A rolling rubber diaphragm in a water regulator needs a stiff backing on its low-pressure side, 100,000 a year. The backing sits on a 12.5 mm collar (top face is height 0) around an 8.6 mm hub; a spring, 13.1 mm inside and 14.6 mm outside, pushes it up from below with 7 N. The diaphragm's fold hangs between this part and a 32 mm wall and must work at an effective diameter of 27.2 mm; the room's floor is at -4.5 mm, and the group moves from 0.5 mm down to 1.5 mm up. Pressure from above is normally 13 kPa but can reach 16 bar, about 870 N over the diaphragm, in water or glycol at up to 120 °C.

The effective diameter lies midway between wall and backing, so the backing must be 2 × 27.2 - 32 = 22.4 mm across.

A flat disc would leave the inside of the fold unsupported, so I draw a shallow cup from 0.8 mm stainless 304 strip: blanked, drawn, trimmed, pierced and tumbled. Its skirt makes the part 4.7 mm high and backs the fold almost to the floor. With the group fully down, the skirt's edge is 0.1 mm above the floor. Under 16 bar the overhanging rim therefore bends only that far before the skirt stands on the body.

The outer edge has a 2.4 mm radius, over which the rubber bends gently, and tumbling takes off any burr that could cut it. The 8.8 mm hole clears the hub by 0.1 mm a side. One thickness throughout suits drawing.

CAD program (build123d, mm):

```python
"""Diaphragm plate. Height 0 is its own top face here, 0.8 mm above the collar's top face."""

from build123d import *

TUBE_HUB_D = 8.6
PLATE_D, PLATE_T, PLATE_H, PLATE_BEND = 22.4, 0.8, 4.7, 1.6  # its skirt backs the fold down to the room's floor
PLAY = 0.05

with BuildPart() as plate:
    Cylinder(PLATE_D / 2, PLATE_H, align=(Align.CENTER, Align.CENTER, Align.MAX))
    fillet(plate.edges().sort_by(Axis.Z)[-1], PLATE_BEND + PLATE_T)
    offset(amount=-PLATE_T, openings=plate.faces().sort_by(Axis.Z)[0])
    Hole(TUBE_HUB_D / 2 + 2 * PLAY)

result = plate.part
```
